- Finishes the lower end of a multiwall roof sheet, 980 mm wide and 16 mm thick, on a 9 degree slope. Condensation must get out of the chambers, and rain must fall into the gutter.
- Datum: the sheet's end and underside; "out" is downhill.
- Breathing tape, 0.2 mm thick, covers the end and laps 10.8 mm onto both faces. It must not be scraped off.
- The trough begins plumb below a line 2 mm uphill of the sheet's lower edge. In frost the sheet draws back 5 mm.
- Stops bear on the outer 20 mm at each side, up to 170 N each. Their faces are 9 mm out and reach down to 5 mm below the underside. Leave 4 mm for the sheet to grow.
- Free space: 3 mm below the sheet from 9 mm behind its end uphill, and 4.5 mm above it.
- Pushed on by hand. 10,000 a year.

The profile has to grip without screws and without resting on the tape. I extrude a spring clip in 6063-T6, 0.8 mm thick, saw it to the sheet's width and powder coat it.

Its jaws stand 0.3 mm off each face, 0.1 mm clear of the tape. Only their lips, 12 mm from the sheet's end and past the tape, pinch: they are 15.4 mm apart on a 16 mm sheet. They ride over the tape as the clip goes on, so whether it stays whole is to be tried.

A small rib at the top stops the clip against the end and leaves a drain channel about 4 mm wide in front of the chambers. Five 3 mm holes in the lower jaw, 200 mm apart, empty it.

The nose is 5 mm out, which leaves the 4 mm to the stops. Water falling from a plain nose would land only 6 mm inside the trough, and 1 mm in frost. So a tab runs 12 mm further out, starting below the stops, and puts the drip 17 mm inside, or 12 mm in frost.

The part in FreeCAD (millimetres):

```python
"""Long condensation profile."""

import FreeCAD as App
import Part
from FreeCAD import Vector

SHEET_T = 16
SHEET_W = 980
TAPE_T = 0.2
EDGE_T = 0.8
EDGE_LAP = 14
EDGE_NOSE = 5
EDGE_TAB = 6
JAW_PLAY, JAW_GRIP = 0.3, 0.3  # each jaw clears the tape, and its lip is sprung onto the bare sheet
DRIP_OUT, DRIP_DROP, WEEP_D, WEEP_PITCH = 12, 4, 3, 200


def bar(x0, x1, y0, y1):
    """A rectangle between its edges."""
    return Part.makeBox(x1 - x0, y1 - y0, SHEET_W, Vector(x0, y0, -SHEET_W / 2))


def prism(points):
    """A closed outline, extruded over the sheet's width."""
    corners = [Vector(x, y, -SHEET_W / 2) for x, y in points]
    outline = Part.makePolygon(corners + corners[:1])
    return Part.Face(outline).extrude(Vector(0, 0, SHEET_W))


def edges_at(shape, x, y):
    """The lengthwise edges that run through (x, y)."""
    return [
        e for e in shape.Edges
        if all(abs(v.X - x) < 1e-4 and abs(v.Y - y) < 1e-4 for v in e.Vertexes)
    ]


def edge_section(drip=False):
    """Condensation profile on the sheet's end at x = 0: two sprung jaws, a stop rib, a drain channel and a tab.
    At the eaves the tab is turned out, and drips well inside the trough."""
    back = JAW_PLAY + EDGE_T
    section = bar(EDGE_NOSE - EDGE_T, EDGE_NOSE, -EDGE_TAB, SHEET_T + JAW_PLAY)
    for y, way in ((0, -1), (SHEET_T, 1)):
        jaw = [(EDGE_NOSE, JAW_PLAY), (3 - EDGE_LAP, JAW_PLAY), (2 - EDGE_LAP, -JAW_GRIP), (-EDGE_LAP, back - 0.5), (-EDGE_LAP, back), (EDGE_NOSE, back)]
        section = section.fuse(prism([(x, y + way * off) for x, off in jaw]))
    section = section.fuse(bar(TAPE_T, TAPE_T + EDGE_T, SHEET_T - 2, SHEET_T + JAW_PLAY))
    section = section.removeSplitter()
    section = section.makeFillet(2 - EDGE_T, edges_at(section, EDGE_NOSE - EDGE_T, SHEET_T + JAW_PLAY))
    section = section.makeFillet(2, edges_at(section, EDGE_NOSE, SHEET_T + back))
    if drip:
        lip = prism([(-EDGE_T, 0), (-EDGE_T, -0.6), (DRIP_OUT, -DRIP_DROP - EDGE_T), (DRIP_OUT, -DRIP_DROP), (0, 0)])
        lip.translate(Vector(EDGE_NOSE, -EDGE_TAB, 0))
        section = section.fuse(lip).removeSplitter()
    return section


weep_holes = [
    Part.makeCylinder(WEEP_D / 2, EDGE_T + 2, Vector(2.4, -JAW_PLAY - EDGE_T, i * WEEP_PITCH), Vector(0, 1, 0))
    for i in range(-2, 3)
]

edge = edge_section(drip=True).cut(weep_holes)

result = edge
Part.show(result)
```
